Background: the control box of an automatic cart is a folded shell of 1.5 mm steel with floor, front and two ends. This part closes its rear. Datum: the middle of the box's lower edge; x to the right seen from inside, heights upward, in mm.

- It fits between the ends, 397 apart, stands on the floor and finishes level with their tops at 183. It becomes a permanent part of the shell.
- Fifteen cables of up to 14 mm pass in one row at height 42, from x -110 to 130. A clamping strip, 376 x 28, covers the row outside, with M3 screws at x ±180.
- Battery connector: body 17.4 x 36.4 at (-172, 110), M3 screws 24.5 above and below.
- Two motor drivers, 330 g each, hang inside at x ±85, height 124, each on two M4 screws 100 apart.
- The lid is held by an M5 screw at x 0, 16 in from the rear face, and is opened often.
- Volume: 60 a year.

The shell is 1.5 mm steel, so the back is the same DC01 sheet: it welds to the shell without trouble and is powder coated with it.

All openings are laser-cut in the flat. One slot of 340 x 18 mm passes every cable, which is simpler than fifteen holes. The strip outside covers it and does the clamping. The battery connector has a cut-out of 18 x 37 mm, and the drivers hang on four 4.5 mm holes.

The lid needs a thread that lasts, and 1.5 mm sheet gives an M5 fewer than two turns. So a tab, 40 mm wide and 26 mm deep, is bent inward from the top edge, with relief cuts beside it. Its 6.4 mm hole takes a pressed-in M5 nut, 16 mm from the rear face. The nut's thread is masked during coating.

The part in OpenSCAD (millimetres):

```openscad
// Box back. Drawn lying on its outer face.

$fn = 96;

GAUGE_16 = 1.52;
RELIEF = 1.5;  // corner reliefs reach this far past a bend; the inside radius is one thickness
CLEAR_3 = 3.4;
CLEAR_4 = 4.5;
CLINCH_5 = 6.4;  // self-clinching nut: hole
BOX = [400, 210, 183];
BOX_TAB = [40, 26];
LID_SCREW_Y = BOX[1] / 2 - 16;
ENTRY_Z = 42;
ENTRY_SLOT = [340, 18];
ENTRY_SCREWS = 360;
INLET_AT = [-172, 110];
INLET_CUT = [18, 37];
INLET_SCREWS = 49;
DRIVER_X = 85;
DRIVER_Z = 124;
DRIVER_SCREWS = 100;
eps = 0.01;

// Round holes, as a sketch.
module holes(points, d) {
    for (p = points) translate(p) circle(d = d);
}

// Bent sheet: two legs from the origin.
module angle_section(u, v, t) {
    polygon(concat(
        [[u, 0], [u, t]],
        [for (a = [270:-5:180]) [2 * t + t * cos(a), 2 * t + t * sin(a)]],
        [[t, v], [0, v]],
        [for (a = [180:5:270]) [2 * t + 2 * t * cos(a), 2 * t + 2 * t * sin(a)]]
    ));
}

DRIVER_HOLES = [for (s = [-1, 1], i = [-1, 1]) [s * DRIVER_X + i * DRIVER_SCREWS / 2, DRIVER_Z]];
ENTRY_FIXINGS = [for (i = [-1, 1]) [i * ENTRY_SCREWS / 2, ENTRY_Z]];
INLET_FIXINGS = [for (j = [-1, 1]) INLET_AT + [0, j * INLET_SCREWS / 2]];

// The top edge of the wall; x inward, y down the wall.
module at_corner() {
    translate([0, BOX[2], 0]) rotate([0, -90, 180]) children();
}

// Clears the wall around a lid tab and its bend.
module lid_tab_relief() {
    cube([3 * GAUGE_16, 2 * (2 * GAUGE_16 + RELIEF), BOX_TAB[0] + 4], center = true);
}

// A tab for a lid screw, bent in from the top of a wall.
module lid_tab() {
    difference() {
        linear_extrude(BOX_TAB[0], center = true)
            angle_section(BOX_TAB[1], 10, GAUGE_16);
        translate([BOX[1] / 2 - LID_SCREW_Y, -eps, 0])
            rotate([-90, 0, 0])
                cylinder(d = CLINCH_5, h = GAUGE_16 + 2 * eps);
    }
}

// The wall, with its two lower corners rounded.
module outline(r = 2) {
    w = BOX[0] - 2 * GAUGE_16;
    hull() {
        for (i = [-1, 1]) translate([i * (w / 2 - r), GAUGE_16 + r]) circle(r);
        translate([-w / 2, BOX[2] / 2]) square([w, BOX[2] / 2]);
    }
}

module flat() {
    difference() {
        outline();
        translate([0, ENTRY_Z])
            offset(r = 4) square(ENTRY_SLOT - [8, 8], center = true);
        holes(DRIVER_HOLES, CLEAR_4);
        translate(INLET_AT) square(INLET_CUT, center = true);
        holes(concat(ENTRY_FIXINGS, INLET_FIXINGS), CLEAR_3);
    }
}

module back() {
    difference() {
        linear_extrude(GAUGE_16) flat();
        at_corner() lid_tab_relief();
    }
    at_corner() lid_tab();
}

back();
```
